Please design the tyre for the two rear wheels of a pool cleaner that weighs only 4 N under water. It must grip smooth, wet tiles and go on without glue.

All depths are from the wheel's smooth face. The rim's radius is 80.3 at depth 1.6 and 80.1 at its end, depth 22.8. It carries 40 equal ribs, 2 wide and 3 high, from depth 1.6 to 21.8. At the smooth face there is a rebate, 1.6 deep, from radius 77 to the rim. The axle is 97.5 above the floor. Ahead of the tyre the body stands 101 from the axis, and a fixed cover begins at depth 27.5.

If the tyre is held fast, the drive can put 20 N m on it. Pool water, chlorine, sun, sand. 40,000 a year.

Grip has to come from a soft tread with many edges, so I use TPU with 80 fins. It must be a polyether grade, as water breaks down the polyester ones. The fins stand from radius 86 to 97.5 and thin from 3.2 to 2.3 mm, which keeps the tips flexible. All are equally long: stretched on, the tyre grows by 0.5 mm on the radius, and only 3 mm is free to the body ahead.

The tyre is a channel moulded 0.5 mm small on the radius and stretched over the rim. One lip lies in the rebate; the other, once stretched on, hooks 0.7 mm behind the rim's end, and the slots' closed ends catch the ribs as well. To strip off the core, whose own ribs form the slots, this lip must open from radius 78.9 to 83.4. That is 4.5 mm or 5.7%, which soft TPU bears, and going on over the wheel's ribs takes no more. The width is 25 mm.

Stretch alone need not carry the torque. Slots take the rim's 40 ribs: 20 N m at radius 82 is 244 N, or 6 N a rib. Pockets 6 mm wide between the slots keep the section from becoming thick.

The model, in CadQuery:

```python
"""Rear tyre."""

import math
import cadquery as cq

AXLE_Z = 97.5
DRAFT_ANGLE = 0.6
DRAFT = math.tan(math.radians(DRAFT_ANGLE))
TYRE_R, TYRE_ROOT, TYRE_W, LIP = AXLE_Z, 86, 25, 1.6
FINS, FIN_ROOT, FIN_TIP, FIN_SLOPE = 80, 3.2, 2.3, 1
DISC_R = 77
RIM_R = 80.3
RIM_END = 22.8
RIM_RIBS, RIM_RIB_W, RIM_RIB_H = 40, 2, 3
TYRE_STRETCH = 0.5  # on the radius


def rim_r(depth):
    return RIM_R - DRAFT * (depth - LIP)


def around(body, count, turn=0):
    """Copies of a body, evenly turned about the axle."""
    return cq.Workplane().polarArray(0, turn, 360, count).eachpoint(lambda loc: body.val().moved(loc))


def fin():
    """A tread fin along +x; it thins and narrows toward its round tip."""
    foot, tip = TYRE_ROOT - 1, TYRE_R
    side = (
        cq.Workplane("XZ")
        .polyline([(foot, 0), (TYRE_ROOT, 0), (tip + 0.5, FIN_SLOPE), (tip + 0.5, TYRE_W - FIN_SLOPE),
                   (TYRE_ROOT, TYRE_W), (foot, TYRE_W)])
        .close()
        .extrude(FIN_ROOT, both=True)
    )
    return (
        cq.Workplane()
        .polyline([(foot, -FIN_ROOT / 2), (tip, -FIN_TIP / 2), (tip, FIN_TIP / 2), (foot, FIN_ROOT / 2)])
        .close()
        .extrude(TYRE_W)
        .edges("|Z and >X")
        .fillet(1)
        .intersect(side)
    )


ring = (
    cq.Workplane("XZ")
    .polyline([(DISC_R + 0.15, 0.3), (DISC_R + 1.5, 0), (TYRE_ROOT, 0), (TYRE_ROOT, TYRE_W), (RIM_R - 0.6, TYRE_W),
               (RIM_R - 1.4, RIM_END + 0.8), (RIM_R - 1.4, RIM_END), (rim_r(RIM_END) - TYRE_STRETCH, RIM_END),
               (RIM_R - TYRE_STRETCH, LIP), (DISC_R + 0.15, LIP)])
    .close()
    .revolve(360, (0, 0, 0), (0, 1, 0))
)

step = 360 / FINS
for turn, half in ((0, RIM_RIB_W / 2 + 0.1), (step, 3)):
    x0, x1 = RIM_R - 1, RIM_R + RIM_RIB_H + 0.1
    pocket = (
        cq.Workplane(origin=(0, 0, LIP))
        .moveTo((x0 + x1) / 2, 0)
        .rect(x1 - x0, 2 * half)
        .extrude(RIM_END - LIP, taper=DRAFT_ANGLE)
    )
    ring = ring.cut(around(pocket, RIM_RIBS, turn))

result = ring.union(around(fin(), FINS))
```
